- Supports one side of a diesel engine and its pumps in a robot's hull, on two rubber mounts.
- Datum: front mount's axis, at the top of the floor plate. The second mount is 520 mm behind it.
- Mounts: 75 mm across, seated 100 mm above the floor, each with an M12 stud reaching 18 mm down into a DIN 929 weld nut, whose pilot is 14.8 mm across.
- The engine's sump begins 120 mm inboard of the mounts' line.
- Two 12.7 mm hull ribs meet the bearer's outboard side, 55 mm from the mounts' line, 10 and 240 mm behind the datum. They stand 80 mm high there.
- Load: about 1.5 kN of weight on the front mount, as the pumps hang ahead of it, and 0.4 kN on the rear one. The ribs also bring part of a 5 kN m moment from the track drive.
- Oil, heat and vibration; welded hull.
- Build rate: 60 a year.

Two separate pedestals would hold the mounts, but would give the ribs nothing continuous to lean on. One upturned channel does both jobs. It is 110 mm wide and 100 mm high outside, so its outboard wall stands where the ribs end and its top is at the mounts' height. Welded to the floor, it becomes a closed box, which resists the ribs' moment far better than an open channel.

It is 700 mm long and runs 80 mm past the front mount and 100 mm past the rear one. The inner wall stays 65 mm clear of the sump.

The steel is S235, 6.35 mm thick, laser-cut flat with its two 15 mm stud holes and then bent twice with an inside radius of 8 mm. The flat top between the bends is about 81 mm wide, enough for the 75 mm mounts.

The stud holes are sized for the weld nuts' 14.8 mm pilots, not for the studs. A plain 13.5 mm clearance hole for M12 would be 1.3 mm too small for the pilots, and the nuts couldn't seat.

CAD program (FreeCAD, mm):

```python
"""Engine bearer. The origin is at its front end, on the mounts' line and the floor; y runs to the rear, and the front mount's axis is at y = 80.
BEARER_Y and MOUNT_YS are measured along the hull: the bearer's front end and the two mounts."""

import FreeCAD as App
import Part
from FreeCAD import Vector

T6 = 6.35
NUT_HOLE = 15  # takes the 14.8 pilot of a weld nut M12, DIN 929
BEARER_Y = 1140
BEARER_L = 700
BEARER_W = 110
BEARER_H = 100
MOUNT_YS = (1220, 1740)


def rounded(w, h, r):
    """A bar of the bearer's length, standing on the floor, with its two long top edges rounded."""
    bar = Part.makeBox(w, BEARER_L, h, Vector(-w / 2, 0, 0))
    edges = [e for e in bar.Edges if abs(e.CenterOfMass.z - h) < 1e-3 and abs(abs(e.CenterOfMass.x) - w / 2) < 1e-3]
    return bar.makeFillet(r, edges)


def drilled(shape, d, depth, way, *points):
    return shape.cut([Part.makeCylinder(d / 2, depth, p, way) for p in points])


Z = Vector(0, 0, 1)

bearer = rounded(BEARER_W, BEARER_H, 8 + T6).cut(rounded(BEARER_W - 2 * T6, BEARER_H - T6, 8))
bearer = drilled(bearer, NUT_HOLE, T6, -Z, *[Vector(0, y - BEARER_Y, BEARER_H) for y in MOUNT_YS])

result = bearer
Part.show(result)
```
